- Closes the inner side of a robot's fixed right arm. A metal plate inside carries the tray, and this part must carry none of it.
- Datum: joint plane with the outer arm shell; y rearward from the shoulder, z above the floor, in mm.
- Outline to match, as (y, z, corner radius): (−268, 906, 10), (−12, 912, 30), (64, 1055, 60), (52, 1131, 45), (−46, 1131, 30), (−106, 989, 30), (−243, 995, 22).
- Passing through: 60 mm flange at (0, 1085); 36 mm boss at (−203, 937); 4 mm tray pins at (−168, 979) and (−182, 963).
- M3 inserts in the outer shell at (−81, 980), (−81, 923), (−165, 937), (−241, 937), (0, 1044).
- The chest lies 16 mm inboard of the joint plane up to z 1,030, 22 at 1,113 and 28 at 1,131. The gap should look even.
- Ten a year; natural ABS, unpainted.

Most of this cover is a 4 mm ABS plate. It carries no tray load, so it needs only to hold its shape.

The chest narrows toward the shoulder, and a flat cover would leave a gap there that widens to 24 mm. From z 1,056 upward the inner face therefore slopes toward the chest, until the cover is about 16 mm thick at the top. The gap then stays between roughly 8 and 12 mm. That slope is why the part is milled and not cut from sheet.

The holes keep the tray's load away: 61 mm round the flange, 36.4 mm round the boss and 4.5 mm for the pins. None of them touches what passes through.

Five countersunk M3 screws close the arm with their heads flush. The highest, at z 1,044, is still on the flat part, so all five get the same countersink.

The part in build123d (millimetres):

```python
"""Right arm cover, drawn as the left one and mirrored. x = 0 is the robot's middle; the joint plane lies at x = -193."""

import functools
from build123d import *

PART_Y = 0
ARM_X = (189, 229)
ARM_COVER = 4
ARM_COUNTERSINK = 6.8
ARM_OUTLINE = [(-268, 906, 10), (-12, 912, 30), (64, 1055, 60), (52, 1131, 45), (-46, 1131, 30), (-106, 989, 30), (-243, 995, 22)]
ARM_PAD = (1056, 1140, 175)  # from the first z the inner face slopes toward the chest, and at the second z it would reach this x
ARM_SCREWS = [(-81, 980), (-81, 923), (-165, 937), (-241, 937), (0, 1044)]
TRAY_AT = (-203, 937)
TRAY_PINS = [(-168, 979), (-182, 963)]
BOSS_D = 36
FLANGE_D = 60
PLATE = 4.76
FLOOR_Z = 28
TIER = 142
POST_LENGTH = 739
FLOOR_TOP = FLOOR_Z + PLATE
MIDDLE_Z = FLOOR_TOP + TIER
MIDDLE_TOP = MIDDLE_Z + PLATE
UPPER_Z = MIDDLE_TOP + TIER
UPPER_TOP = UPPER_Z + PLATE
SHOULDER_DECK_Z = UPPER_TOP + POST_LENGTH
SHOULDER_DECK_TOP = SHOULDER_DECK_Z + PLATE
CROSSBAR = (20, 30)
SHOULDER_Z = SHOULDER_DECK_TOP + CROSSBAR[1] / 2
CLEAR = {3: 3.4, 4: 4.5, 5: 5.5, 6: 6.6, 8: 9, 10: 11}  # ISO 273 clearance holes
FAR = 2000


def rounded(corners):
    """A face with corners (u, v, radius)."""
    with BuildSketch() as outline:
        Polygon(*[c[:2] for c in corners], align=None)
        for u, v, radius in corners:
            if radius:
                fillet(outline.vertices().sort_by_distance((u, v, 0))[0], radius)
    return outline.sketch


ARM_JOINT_X = ARM_X[0] + ARM_COVER


@functools.cache
def arm_outline(inset=0.0):
    with BuildSketch() as outline:
        add(rounded(ARM_OUTLINE))
        if inset:
            offset(amount=-inset)
    return outline.sketch


@functools.cache
def make_left_arm_cover():
    start, end, reach = ARM_PAD
    with BuildPart() as cover:
        extrude(Plane.YZ.offset(ARM_JOINT_X) * arm_outline(), ARM_JOINT_X, dir=(-1, 0, 0))
        with BuildSketch(Plane.XZ):
            Polygon((FAR, 0), (FAR, end), (reach, end), (ARM_X[0], start), (ARM_X[0], 0), align=None)
        extrude(amount=FAR, both=True, mode=Mode.INTERSECT)
        with BuildSketch(Plane.YZ):
            with Locations((PART_Y, SHOULDER_Z)):
                Circle(FLANGE_D / 2 + 0.5)
            with Locations(TRAY_AT):
                Circle(BOSS_D / 2 + 0.2)
            with Locations(*TRAY_PINS):
                Circle(CLEAR[4] / 2)
        extrude(amount=FAR, mode=Mode.SUBTRACT)
        with Locations(*[Plane((ARM_X[0], *at), z_dir=(-1, 0, 0)) for at in ARM_SCREWS]):
            CounterSinkHole(CLEAR[3] / 2, ARM_COUNTERSINK / 2, ARM_COVER, 90)
    return cover.part


result = mirror(make_left_arm_cover(), Plane.YZ)
```
